We need the piece between a robot's last joint and its tools.

Distances run outward from the joint housing's front face.
- The turning output is a Ø68.9 spigot from 0.5 to 9.5 mm, with eight radial M3 threads at 5 mm and a Ø3 dowel standing 4 mm out of its end, 30.5 mm off axis and midway between two of the evenly spaced threads.
- A cover ring, 76.8 mm inside, 80 mm outside and 9 mm long, goes over those screws.
- The tool side follows ISO 9409-1-50-4-M6: four M6 on a 50 mm circle, Ø63 h8 spigot, Ø31.5 H7 recess, 6 mm dowel hole. Tool screws enter by 11 mm.
- An M12 x 1 socket, which needs an 18 mm flat seat and reaches 10 mm in, faces sideways. Its leads arrive along the axis.
- Payload is 5 kg, and the joint's peak torque is 37 N m.

The yearly number is 200.

The standard fixes the outer face and the joint fixes the inner one; what I choose is the body between them. It is turned from 6061-T6 bar, then drilled and tapped.

The length follows from the side socket. The joint's sleeve takes the first 9.5 mm, the 18 mm socket seat lies from 11 to 29 mm, the shoulder follows at 33 mm, and the 6 mm spigot ends at 39 mm.

A 40 mm room, open toward the joint, gives the leads space to turn into the socket. It stops at 27 mm, leaving a 6 mm floor above the standard recess. The thick wall round it lets the M6 holes be blind and 14.3 mm deep, so no tool screw reaches the wires.

The sleeve is stepped to Ø76.6 for the cover ring and has eight countersunk holes. A dowel hole in its seat fixes the angle.

CAD program (CadQuery, mm):

```python
"""Tool flange. Spigot, threads, recess and dowel hole to ISO 9409-1-50-4-M6.
z = 0 is the joint housing's front face, and outward is -z: the tool face lies at z = -39."""

import cadquery as cq

TOOL_LENGTH = 39  # the joint housing's front to the tool face
SLIP = 0.03
BREAK = 0.3  # broken edge
LEAD = 0.6  # lead-in chamfer
SEAM_GAP = 0.5  # between a housing and what turns against it
PITCH = {2.5: 0.45, 3: 0.5, 4: 0.7, 5: 0.8, 6: 1, 8: 1.25, 12: 1, 20: 1.5}
TAP_DRILL = {2.5: 2.05, 3: 2.5, 4: 3.3, 5: 4.2, 6: 5, 8: 6.8, 12: 11, 20: 18.5}
CLEARANCE = {2.5: 2.9, 3: 3.4, 4: 4.5, 5: 5.5, 6: 6.6, 8: 9}
SUNK_HEAD = {3: 6.72, 4: 8.96}  # ISO 10642
SINK = 0.2  # countersunk heads lie this far under the face
LEDGE, LEDGE_WIDTH = 5, 8  # the step in a neck that an output flange stops on
NECK_STEP = 1.7  # depth of the groove that the cover ring lies in

# A sleeve over a spigot, held by countersunk screws all round
NECK_D, NECK_BORE, NECK_LENGTH = 80, 69, 9
NECK_SCREW, NECK_COUNT, NECK_DOWEL = 3, 8, 3
NECK_OUTSIDE = NECK_D - 2 * NECK_STEP
NECK_DEPTH = SEAM_GAP + NECK_LENGTH  # from the joint's front to the neck's root
NECK_SCREW_Z = -SEAM_GAP - NECK_LENGTH / 2
NECK_DOWEL_R = NECK_BORE / 2 - LEDGE_WIDTH / 2

TOOL_CIRCLE, TOOL_SCREW, TOOL_PILOT, TOOL_RECESS, TOOL_DOWEL = 50, 6, 31.5, 6, 6
TOOL_SPIGOT, TOOL_STEP = 63, 6  # h8
TOOL_ROOM, TOOL_PLATE = 40, 12  # for the tool socket's wires
TOOL_SOCKET = 12
TOOL_SOCKET_Z = 20
TOOL_SOCKET_SEAT = 38.5
TOOL_SOCKET_SPOT = 18
CLAMP_SEAT = 24
CLAMP_SCREW_LENGTH = 35


def thread_depths(m, grip):
    """Depth of the thread and of its drilling, for a screw that goes in by grip."""
    thread = round(grip + 1.5 * PITCH[m] + 0.1, 1)
    return thread, round(thread + 1.5 * PITCH[m] + 0.2, 1)


def tool_flange_profile():
    """(radius, z) round the turned section."""
    plate, step, recess = TOOL_PLATE - TOOL_LENGTH, TOOL_STEP - TOOL_LENGTH, TOOL_RECESS - TOOL_LENGTH
    room, bore, outside, rim = TOOL_ROOM / 2, NECK_BORE / 2, NECK_OUTSIDE / 2, NECK_D / 2
    spigot, pilot = (TOOL_SPIGOT - SLIP) / 2, TOOL_PILOT / 2
    return [
        (0, plate),
        (room, plate),
        (room, -NECK_DEPTH - BREAK),
        (room + BREAK, -NECK_DEPTH),
        (bore, -NECK_DEPTH),
        (bore, -SEAM_GAP - LEAD),
        (bore + LEAD, -SEAM_GAP),
        (outside - BREAK, -SEAM_GAP),
        (outside, -SEAM_GAP - BREAK),
        (outside, -NECK_DEPTH),
        (rim, -NECK_DEPTH),
        (rim, step + 1),
        (rim - 1, step),
        (spigot, step),
        (spigot, -TOOL_LENGTH + LEAD),
        (spigot - LEAD, -TOOL_LENGTH),
        (pilot + LEAD, -TOOL_LENGTH),
        (pilot, -TOOL_LENGTH + LEAD),
        (pilot, recess),
        (0, recess),
    ]


part = cq.Workplane("XZ").polyline(tool_flange_profile()).close().revolve(360, (0, 0), (0, 1))

# Countersunk holes round the neck
face = NECK_OUTSIDE / 2
top = SUNK_HEAD[NECK_SCREW] / 2 + SINK + 1
clearance = CLEARANCE[NECK_SCREW] / 2
bottom = face - (NECK_OUTSIDE - NECK_BORE) / 2 - 0.5
countersunk = (
    cq.Workplane("XZ", origin=(0, 0, NECK_SCREW_Z))
    .polyline([
        (bottom, 0),
        (bottom, clearance),
        (face + 1 - (top - clearance), clearance),
        (face + 1, top),
        (face + 1, 0),
    ])
    .close()
    .revolve(360, (0, 0), (1, 0))
)
for k in range(NECK_COUNT):
    part = part.cut(countersunk.rotate((0, 0, 0), (0, 0, 1), (k + 0.5) * 360 / NECK_COUNT))

# The dowel's hole in the ledge, with the drill's point
part = part.cut(
    cq.Workplane("XZ", origin=(NECK_DOWEL_R, 0, -NECK_DEPTH))
    .polyline([
        (0, 0.2),
        (NECK_DOWEL / 2, 0.2),
        (NECK_DOWEL / 2, -LEDGE),
        (0, -LEDGE - 0.3 * NECK_DOWEL),
    ])
    .close()
    .revolve(360, (0, 0), (0, 1))
)

# Threads and dowel hole in the tool face
thread, hole = thread_depths(TOOL_SCREW, CLAMP_SCREW_LENGTH - CLAMP_SEAT)
tool_face = cq.Workplane("XY", origin=(0, 0, -TOOL_LENGTH))
tool_screws = tool_face.polarArray(TOOL_CIRCLE / 2, 45, 360, 4)
part = (
    part
    .cut(tool_screws.circle(TOOL_SCREW / 2).extrude(thread))
    .cut(tool_screws.circle(TAP_DRILL[TOOL_SCREW] / 2).extrude(hole))
    .cut(tool_face.center(0, TOOL_CIRCLE / 2).circle(TOOL_DOWEL / 2).extrude(TOOL_RECESS + 1))
)

# Tool socket, with its spot face
part = part.cut(
    cq.Workplane("XZ", origin=(0, TOOL_SOCKET_SEAT + 5, -TOOL_SOCKET_Z))
    .circle(TOOL_SOCKET_SPOT / 2)
    .extrude(5)
).cut(
    cq.Workplane("XZ", origin=(0, TOOL_SOCKET_SEAT, -TOOL_SOCKET_Z))
    .circle(TOOL_SOCKET / 2)
    .extrude(TOOL_SOCKET_SEAT - TOOL_ROOM / 2 + 1)
)

result = part
```
